In a robot reducer, one pinion drives three equal gears, each on its own crankshaft. Design the gear.

- Pinion: 10 teeth, module 1.75, 20°, profile shift +0.5, tooth face 10.5 mm long, 42 mm from the gear's axis. It slides in endwise at installation. Reduction 3.8.
- Shaft: involute spline 15 x 10 teeth x module 1.25, 20°, profile shift +0.8, fitted 0.01 mm tight on the flanks; each gear may be gauged to its shaft. Circlips, reaching 21.5 mm across, hold a hub 5 mm long between them.
- The gear goes in through a pocket's 69 mm mouth. Nothing may stand beyond the pinion's teeth at either end. They reach 2.5 mm past the hub at the dotted end of the shaft, and 3 mm at the other.
- Torque 33 Nm in an emergency stop, in both directions.
- The fitter lines each gear up with a dot on its shaft; the teeth must then stand the same way on all three.
- Grease lubrication; 15,000 a year.

Ten teeth times 3.8 makes 38. At module 1.75 the standard centre distance is already 42 mm, so the pinion's +0.5 shift is balanced by -0.5 here. The tips come to 68 mm, which leaves 0.5 mm a side in the pocket's mouth.

The blank is turned from 16MnCr5 bar. The spline is broached first and the teeth are hobbed in register with it, so the teeth stand at the same angle on every shaft. Carburising gives hard flanks, and the faces are ground. The quench can move the spline by more than its 0.01 mm of grip, so each hardened gear is gauged and paired with a shaft that gives this fit.

The teeth are 9 mm wide, inside the pinion's 10.5. A recess of 31 x 2 mm in each face leaves the 5 mm hub and sinks the circlips. On that hub the spline flanks carry 33,000 / (10 x 5 x 1.25 x 6.9) = 77 MPa.

Tip edges are chamfered 0.4 mm to let the pinion slide in. Shallow ticks on hub and rim serve for timing.

The part in build123d (millimetres):

```python
"""Spur gear."""

import math
from build123d import *

EDGE = 0.5
LEAD_IN = 1
MODULE = 1.75
PRESSURE_ANGLE = 20
GEAR_TEETH = 38
SHIFT = 0.5  # plus on the pinion, minus on the gears
BACKLASH = 0.03  # off each wheel's teeth at least; as hobbed, a mesh has 0.11 to 0.145 of play, and the quench takes 0.02 back
GEAR_D = 68
TIP_EDGE = 0.4
GEAR_W = 9
RECESS_D, RECESS_FLOOR_D, RECESS_DEPTH = 31, 28, 2
TICK_W, TICK_DEPTH = 1, 0.2
HUB_TICK, RIM_TICK, RIM_TICK_ANGLE = (10, 13.5), (25.5, 29), -8.5 * 360 / GEAR_TEETH
SPLINE_MODULE = 1.25
SPLINE_TEETH = 10
SPLINE_SHIFT = 0.8
SPLINE_BORE = 12.5
SPLINE_ROOT = 15.4


def polar(r, angle):
    return r * math.cos(math.radians(angle)), r * math.sin(math.radians(angle))


def turned(spot, angle):
    c, s = polar(1, angle)
    return spot[0] * c - spot[1] * s, spot[0] * s + spot[1] * c


def half_section(points):
    """A closed outline of (radius, height), ready to revolve."""
    with BuildSketch(Plane.XZ) as sketch:
        with BuildLine():
            Polyline(*points, close=True)
        make_face()
    return sketch.sketch


def involute_flank(module, teeth, shift, tip_d, thinning, root_d=None):
    """One flank of the tooth on +X, from root to tip: the hob's fillet (none if root_d is given) and the involute."""
    alpha, pitch_r = math.radians(PRESSURE_ANGLE), module * teeth / 2
    base_r = pitch_r * math.cos(alpha)
    half = module * (math.pi / 4 + shift * math.tan(alpha)) - thinning / 2
    fillet_points = []
    if root_d is None:
        corner = 0.25 * module
        sunk = (1.25 - shift) * module - corner
        across = half + sunk * math.tan(alpha) + corner / math.cos(alpha)
        for k in range(7):
            lean = (math.pi / 2 - alpha) * k / 6
            along = sunk * math.tan(lean)
            cut = (pitch_r - sunk - corner * math.cos(lean), -along - corner * math.sin(lean))
            fillet_points.append(turned(cut, math.degrees((across + along) / pitch_r)))
    start_r = math.hypot(*fillet_points[-1]) if fillet_points else root_d / 2
    roll_0, roll_1 = (math.sqrt(max((r / base_r) ** 2 - 1, 0)) for r in (start_r, tip_d / 2))
    rolls = [roll_0 + (roll_1 - roll_0) * k / 6 for k in range(7)]
    flank = [polar(base_r * math.hypot(1, t), math.degrees(half / pitch_r + math.tan(alpha) - alpha - t + math.atan(t))) for t in rolls]
    return fillet_points[:-1] + flank[:1] if fillet_points else [], flank


def toothed(module, teeth, shift, tip_d, thinning, root_d=None, turn=0):
    """The outline of an involute wheel, with a tooth at the angle turn."""
    curves = [c for c in involute_flank(module, teeth, shift, tip_d, thinning, root_d) if c]
    foot, tip = curves[0][0], curves[-1][-1]
    with BuildSketch() as sketch:
        with BuildLine():
            for k in range(teeth):
                a = turn + k * 360 / teeth
                for curve in curves:
                    Spline(*[turned(p, a) for p in curve])
                    Spline(*[turned((x, -y), a) for x, y in curve])
                RadiusArc(turned((tip[0], -tip[1]), a), turned(tip, a), -tip_d / 2)
                RadiusArc(turned(foot, a), turned((foot[0], -foot[1]), a + 360 / teeth), -math.hypot(*foot))
        make_face()
    return sketch.sketch


def hub_spline():
    """The gear's splined bore; one of the gear's own teeth points along +X into it."""
    return toothed(SPLINE_MODULE, SPLINE_TEETH, SPLINE_SHIFT, SPLINE_ROOT, 0, SPLINE_BORE, 180 / SPLINE_TEETH)


def recess_wall():
    """The wall of a gear's recess as (radius, depth), from under its chamfer to its floor."""
    return [(RECESS_D / 2 - EDGE, EDGE), (RECESS_D / 2 - EDGE, RECESS_DEPTH - LEAD_IN), (RECESS_FLOOR_D / 2, RECESS_DEPTH)]


teeth, bore, tip, floor = toothed(MODULE, GEAR_TEETH, -SHIFT, GEAR_D, BACKLASH), hub_spline(), GEAR_D / 2, GEAR_W - RECESS_DEPTH
with BuildPart() as part:
    extrude(teeth, GEAR_W)
    for z, way in ((0, 1), (GEAR_W, -1)):  # the tips are chamfered, so that the pinion slides into mesh
        revolve(half_section([(tip - TIP_EDGE, z), (tip + TIP_EDGE, z), (tip + TIP_EDGE, z + 2 * way * TIP_EDGE)]), Axis.Z, mode=Mode.SUBTRACT)
    recess = [(0, 0), (RECESS_D / 2, 0), *recess_wall(), (0, RECESS_DEPTH)]
    revolve(half_section([(r, GEAR_W - depth) for r, depth in recess]), Axis.Z, mode=Mode.SUBTRACT)
    revolve(half_section(recess), Axis.Z, mode=Mode.SUBTRACT)  # the same recess behind
    extrude(bore, GEAR_W, mode=Mode.SUBTRACT)
    for (r0, r1), angle, z in ((HUB_TICK, 0, floor), (RIM_TICK, RIM_TICK_ANGLE, GEAR_W)):  # timing ticks
        with BuildSketch(Plane.XY.offset(z)):
            with PolarLocations((r0 + r1) / 2, 1, angle):
                SlotOverall(r1 - r0, TICK_W)
        extrude(amount=-TICK_DEPTH, mode=Mode.SUBTRACT)

result = part.part
```
